This hook holds a sling's ring under a drone and must open by the ring's own pull of up to 200 N once a pawl turns away; count x sideways and y up from its 5.94 mm pivot pin, on which it has 4.4 mm of room. The ring's 4 mm bar hangs at (16, -14) in a notch of the fixed plate behind the hook, open below, whose wall at x = 18.7 keeps it from sliding off the jaw sideways, the pawl has a round face of 15.5 mm radius about (20, 18), a fixed 7 mm post stands 13 mm from the pin at 150 degrees and must limit the swing to 45 degrees, a 0.8 mm spring leg enters at (0, 5.5), and a switch leaf that changes over at (-3.1, 16) has to report the hook shut. It should also let a ring snap in from below, in dust and rain, and 600 are needed a year.

The ring pulls 16 mm beside the pin, so its load always tries to open the hook. The jaw is level at y = -16 and tilts by 45 degrees when freed, far past the angle at which steel slides on steel.

A tail above the pin stands against the pawl with 200 × 16 / 18 = 178 N. It bends at less than 40 MPa, so wear decides the material: 420 stainless, laser-cut from 4 mm sheet and hardened to 45 HRC, with the pin's hole ground afterwards. The spring's 1.5 mm hole is too small to laser in this sheet, and is drilled before hardening.

The tail's flat at x = 4 leaves 0.5 mm before the pawl. Its other side, at x = -4, presses the switch 0.9 mm past its changeover point, and still about 0.45 mm past it when the ring's pull draws the tail on to the pawl. A curved notch in the hook's edge follows the post and ends the swing both ways. Below the jaw a sloping nose lets a rising ring push the freed hook aside, and serves as a thumb tab.

The part in OpenSCAD (millimetres):

```openscad
// Release hook. The ring hangs on a level jaw beside the pin: its load turns the hook open, and it slides off.
// A ring pushed up the nose under the jaw swings the freed hook aside and snaps in; the nose is also a tab for the thumb.

$fn = 180;
eps = 0.01;

hook_t = 4;
hook_swing = 45;
ring_at = [16, -14];
ring_wire = 4;
stop_r = 13;
stop_angle = 150;
post_d = 7;
hook_pin_d = 6;

spring_leg = [0, 5.5];

jaw = ring_at[1] - ring_wire / 2;
throat = ring_at[0] - ring_wire / 2 - 0.5;

function unit(v) = v / norm(v);

// Points along an arc, counterclockwise for a positive turn.
function arc(centre, r, start, turn) =
    let (n = max(1, ceil($fn * abs(turn) / 360)))
    [for (i = [0 : n]) let (a = start + turn * i / n) centre + r * [cos(a), sin(a)]];

// The arc of radius r that rounds corner p between its neighbours.
function rounded(before, p, after, r) =
    let (
        u = unit(before - p),
        v = unit(after - p),
        half = acos(u * v) / 2,
        centre = p + unit(u + v) * r / sin(half),
        first = p + u * r / tan(half) - centre,
        side = sign(cross(p - before, after - p))
    )
    arc(centre, r, atan2(first[1], first[0]), side * (180 - 2 * half));

// A polygon; a corner's third number rounds it.
module outline(corners) {
    n = len(corners);
    xy = [for (c = corners) [c[0], c[1]]];
    polygon([
        for (i = [0 : n - 1])
            each rounded(xy[(i + n - 1) % n], xy[i], xy[(i + 1) % n], corners[i][2])
    ]);
}

module slot_arc(r, start, turn, width) {
    polygon(concat(
        arc([0, 0], r + width / 2, start, turn),
        arc([0, 0], r - width / 2, start + turn, -turn)
    ));
    for (a = [start, start + turn])
        rotate(a) translate([r, 0]) circle(d = width);
}

module hook() {
    difference() {
        linear_extrude(hook_t)
            outline([
                [4, 20, 0.5], [-4, 20, 1], [-4, 14.5, 1], [-10.5, 11, 1],
                [-10.5, -17, 6], [-2, -23, 6], [9, -35, 2], [13.8, -35, 1],
                [18.5, -24, 30], [19.5, jaw, 0.5], [throat, jaw, 2],
                [throat, -11, 2], [7, -4, 3], [8, 3, 3], [4, 9, 2]
            ]);
        translate([0, 0, -eps]) linear_extrude(hook_t + 2 * eps) {
            // the stop post ends the swing both ways
            slot_arc(stop_r, stop_angle, hook_swing, post_d + 0.1);
            circle(d = hook_pin_d);
            translate(spring_leg) circle(d = 1.5);
        }
    }
}

hook();
```
